Over the lamp of a microscope a cup holds a lens and an iris on the optical axis, on a 52 mm machined seat, the datum, in a deck 5.5 mm thick with a 36 mm hole and three 3.4 mm holes 120 degrees apart at 22 mm radius, one of them to the rear; around the seat the deck rises to 0.9 mm at 35 mm radius. The lens (30 mm across, 12 mm thick) has its flat face 5.5 mm below the datum, and the iris (50 x 5 mm) its lower face 8 mm above; the iris's 2 mm round lever points to the rear 10.5 mm up, and the cup must stop it 30 degrees each way against 11 N. A cap with an M52 x 0.75 thread, its flange 18.5 mm up, presses the iris down, and a ring of 66.9 mm least bore turns round the cup between 2.25 and 18.25 mm; 2,000 a year.

Lens, iris and deck hole must share one axis. A cup turned from 6061 aluminium gives all three seats, and it is anodised.

A 35.9 mm spigot centres it in the deck. The lens drops in from above, into a 30.1 mm bore, onto a lip 1.5 mm thick and 28 mm wide inside. The iris sits on a shoulder 8 mm up in a 50.1 mm bore, with the cap's thread above. The rim ends at 18.3 mm, 0.2 mm under the cap's flange, so the cap clamps the iris and not the rim.

The foot is 51 mm across. The 70 mm flange that carries the ring starts 1.2 mm up, so it clears the rising deck by 0.3 mm. The wall above is 66.6 mm outside, which leaves the ring 0.15 mm all round.

A wedge-shaped notch lets the lever out. It is open at the top, so the lever drops in with the iris, and its flanks lie flat against the lever at 30 degrees.

The three M3 threads are 5.3 mm deep from below, and their drill stops 1.4 mm short of the iris's seat.

CAD program (OpenSCAD, mm):

```openscad
// Collector base.

$fn = 96;
eps = 0.01;

IRIS_SWING = 30;
COARSE_PITCH = 0.5;  // M3

IRIS_D = 50;
CUP_D = 66.6;
COLLECTOR_H = 18.5;
FIELD_IRIS_Z = 8;
RIM_GAP = 0.2;
COLLECTOR_BASE = [
    // outside, going up
    [35.9 / 2, -7], [35.9 / 2, 0],
    [51 / 2, 0], [51 / 2, 1.2],
    [70 / 2, 1.2], [70 / 2, 2.2],
    [CUP_D / 2, 2.2], [CUP_D / 2, COLLECTOR_H - RIM_GAP],
    // inside, going down
    [52 / 2, COLLECTOR_H - RIM_GAP], [52 / 2, COLLECTOR_H - 7],
    [(IRIS_D + 0.1) / 2, COLLECTOR_H - 7], [(IRIS_D + 0.1) / 2, FIELD_IRIS_Z],
    [30.1 / 2, FIELD_IRIS_Z], [30.1 / 2, -5.5],
    [28 / 2, -5.5], [28 / 2, -7]
];
FIELD_NOTCH_HALF = 1;
FIELD_NOTCH_Z = FIELD_IRIS_Z + 1;

// A wedge that opens along +x, its sides moved out by half.
module notch(half, start, end) {
    x = 40;
    y = x * tan(IRIS_SWING) + half / cos(IRIS_SWING);
    translate([0, 0, start])
        linear_extrude(end - start)
            polygon([[-half / sin(IRIS_SWING), 0], [x, -y], [x, y]]);
}

// A tapped hole going up from z = 0, with its core drilled deeper.
module tap(d, depth, pitch) {
    translate([0, 0, -eps]) {
        cylinder(d = d, h = depth + eps);
        cylinder(d = d - pitch, h = depth + 2.5 * pitch + eps);
    }
}

difference() {
    rotate_extrude($fn = 192)
        polygon(COLLECTOR_BASE);

    notch(FIELD_NOTCH_HALF, FIELD_NOTCH_Z, COLLECTOR_H);

    // Threads for the three screws that come up through the deck.
    for (k = [0 : 2])
        rotate([0, 0, 120 * k])
            translate([22, 0, 0])
                tap(3, 5.3, COARSE_PITCH);
}
```
